Design the lower enclosure of a 690 V busbar, 100,000 a year. Zero is at the fork tips, mid-length and mid-depth; stay behind y -6.9.

- **Copper:** nine forks, 8 x 1.2 mm, at y -4.4, x 0, ±14, ±31, ±45, ±59. They enter from inside. Legs run back from each trio's middle and right forks to y 0 and 3.9, undersides at 13.6. The front spine's underside (y -3.9, x -62 to 34) is at 23.0. Pulling your part (100 N) must lift all copper.
- **Lid:** seats at 31. Its weld band is 130.3 x 11.8 mm, its skirt 129.2 x 11.1 mm down to 21.4; barriers reach 17.8.
- **Starters:** top faces at 12.5, ribs 3 mm high: 1.8 mm wide midway between terminals, 5.5 mm at x ±22.5. Chambers 9 mm wide, open in front; keep fingers out.

Creepage: 8 mm in the best tracking class.

Creepage of 8 mm calls for a CTI 600 resin, so this is PA6-GF30 V0, injection moulded. It has 0.5° of draft, and the core shuts off through the exit slots.

The mouth is 129.7 x 11.2 mm. That gives the lid's band 0.3 mm a side to melt. The trough floor at 17.2 clears the barriers by 0.6 mm.

Each exit slot is 8.5 x 1.5 mm, so a whole fork passes, with a funnel above it. Pocket floors at 13.4 sit 0.2 mm under the legs and lift them when the housing is pulled. The front spine has no such legs, so four saddles rise to 22.8 beneath it. A third of 100 N over four saddles is about 8 N each, or 9 MPa.

Underneath, notches 3.8 mm deep, 2.2 and 6.2 mm wide, clear the ribs. Tongues 8.5 mm wide reach 2.3 mm down into the chambers, in front of the necks. The outer walls are 0.9 mm.

CAD program (build123d, mm):

```python
"""Housing."""

from math import radians, tan
from build123d import *

LENGTH = 131.5
DEPTH = 13
GROUPS, GROUP_PITCH, PITCH = 3, 45, 14  # starters 45 wide, with screw terminals to IEC 60947-4-1
STRIP = 1.2
FORK_W = 8
FORK_Y = -4.4
SPINE_H, SPINE_TOP = 8.3, 31.3  # 10 mm2
SPINE_PITCH = 3.9
CRANK_Z, BEND_R = 12.6, 1  # legs cross on the pocket floors, 10 of creepage under the front spine
DRAFT = 0.5
RIM_Z, BOX_Z, BLOCK_Z, TONGUE_Z = 31, 16.3, 12.5, 10.2
GROUP_W, NOTCH_W = 38.8, 2.2
TONGUE_W, TONGUE_TAPER, TONGUE_R = 8.5, 5, 1
CORNER_R, NOTCH_R, EDGE_R, RIM_R = 0.7, 0.3, 0.5, 0.2
WALL, INSIDE_R = 0.9, 0.4
PLAY, LONG_PLAY = 0.15, 0.25  # a side; more along the bar, where shrinkage adds up
LEAD_IN = 0.3
FUNNEL_W, SLOT_LAND = 0.7, 0.4
RIB = 0.9
SKIRT_Z = 21.4
SPINE_Z = SPINE_TOP - SPINE_H
FLOOR_Z, POCKET_Z = BOX_Z + WALL, BLOCK_Z + WALL
LIFT = CRANK_Z + BEND_R - POCKET_Z  # upright play of a conductor, so that the lid seats on the rim
PHASES = (-1, 0, 1)  # L1, L2, L3: left to right, and front to back
GROUP_X = [(i - (GROUPS - 1) / 2) * GROUP_PITCH for i in range(GROUPS)]
FORK_X = [x + phase * PITCH for x in GROUP_X for phase in PHASES]


def lean(z):
    """How far the draft has brought a wall in at height z."""
    return (RIM_Z - z) * tan(radians(DRAFT))


def tapered(width, top, bottom, angle=DRAFT):
    """Corners of an outline that narrows from its top downward."""
    low = width / 2 - (top - bottom) * tan(radians(angle))
    return [(-low, bottom), (low, bottom), (width / 2, top), (-width / 2, top)]


def downward(z):
    """The level plane at height z, facing down."""
    return Plane((0, 0, z), x_dir=(1, 0, 0), z_dir=(0, 0, -1))


def at_height(corners, *heights):
    """The corners of an upright sketch that lie at these heights."""
    return [v for v in corners if any(abs(v.Y - z) < 0.01 for z in heights)]


inner, mouth = DEPTH / 2 - WALL, FLOOR_Z + WALL
slot_front, slot_back = FORK_Y - STRIP / 2 - PLAY, FORK_Y + STRIP / 2 + PLAY
with BuildPart() as housing:
    # Box with a block and a tongue for each terminal
    with BuildSketch(Plane.XZ) as front:
        Polygon(*tapered(LENGTH, RIM_Z, BOX_Z), align=None)
        with GridLocations(GROUP_PITCH, 0, GROUPS, 1):
            Polygon(*tapered(GROUP_W, BOX_Z, BLOCK_Z), align=None)
            with GridLocations(PITCH, 0, 2, 1):
                Polygon(*tapered(NOTCH_W, BOX_Z, BLOCK_Z, -DRAFT), align=None, mode=Mode.SUBTRACT)
        left, *roots, right = ShapeList(at_height(front.vertices(), BOX_Z)).sort_by(Axis.X)
        fillet(roots, NOTCH_R)
        fillet([left, right, *at_height(front.vertices(), BLOCK_Z)], CORNER_R)
        with Locations([(x, 0) for x in FORK_X]):
            Polygon(*tapered(TONGUE_W, BLOCK_Z, TONGUE_Z, TONGUE_TAPER), align=None)
        fillet(at_height(front.vertices(), TONGUE_Z), TONGUE_R)
    extrude(amount=DEPTH, both=True)
    # Only the front wall runs on into the tongues
    with BuildSketch(Plane.YZ):
        Polygon((lean(TONGUE_Z) - DEPTH / 2, TONGUE_Z), (slot_front - PLAY / 2, TONGUE_Z), (slot_front, BLOCK_Z),
                (DEPTH / 2 - lean(BLOCK_Z), BLOCK_Z), (DEPTH / 2, RIM_Z), (-DEPTH / 2, RIM_Z), align=None)
    extrude(amount=LENGTH, both=True, mode=Mode.INTERSECT)
    long_faces = housing.faces().sort_by(SortBy.AREA)[-2:]
    fillet([e for e in long_faces.edges() if e.center().Z < RIM_Z - EDGE_R], EDGE_R)
    fillet(housing.edges().group_by(Axis.Z)[-1], RIM_R)

    # Trough with a chamfered mouth, and a pocket for each leg
    with BuildSketch(downward(RIM_Z)):
        RectangleRounded(LENGTH - 2 * WALL, 2 * inner, INSIDE_R)
    extrude(amount=RIM_Z - FLOOR_Z, taper=DRAFT, mode=Mode.SUBTRACT)
    fillet(housing.edges(Select.LAST).group_by(Axis.Z)[0], INSIDE_R / 2)
    chamfer(housing.faces().sort_by(Axis.Z)[-1].inner_wires().edges(), LEAD_IN)
    with BuildSketch(downward(mouth)):
        with GridLocations(GROUP_PITCH, 0, GROUPS, 1):
            Rectangle(GROUP_W - 2 * WALL, 2 * (inner - lean(mouth)))
            with GridLocations(PITCH, 0, 2, 1):
                Rectangle(NOTCH_W + 2 * WALL, DEPTH, mode=Mode.SUBTRACT)
    extrude(amount=mouth - POCKET_Z, taper=DRAFT, mode=Mode.SUBTRACT)

    # Exit slots with a funnel, wide enough to pass a fork
    throat = BLOCK_Z + SLOT_LAND
    with BuildSketch(*[Plane.YZ.offset(x) for x in FORK_X]):
        Polygon((slot_front, BLOCK_Z), (slot_back, BLOCK_Z), (slot_back, throat), (slot_back + FUNNEL_W, POCKET_Z),
                (lean(POCKET_Z) - inner, POCKET_Z), (slot_front, throat), align=None)
    extrude(amount=FORK_W / 2 + LONG_PLAY, both=True, mode=Mode.SUBTRACT)

    # Four saddles, stepped for the skirt, carry the front spine; the pocket floors carry the other combs
    saddles = [x + PITCH / 2 for x in GROUP_X[:-1]] + [x - PITCH / 2 for x in GROUP_X[1:]]
    back = STRIP / 2 - SPINE_PITCH
    for across, top in ((back + inner, SKIRT_Z - LEAD_IN), (STRIP, SPINE_Z - LIFT)):
        with BuildSketch(Plane.XY.offset(FLOOR_Z)):
            with Locations([(x - PITCH, back - across / 2) for x in saddles]):
                Rectangle(RIB, across)
        extrude(amount=top - FLOOR_Z, taper=DRAFT)

result = housing.part
```
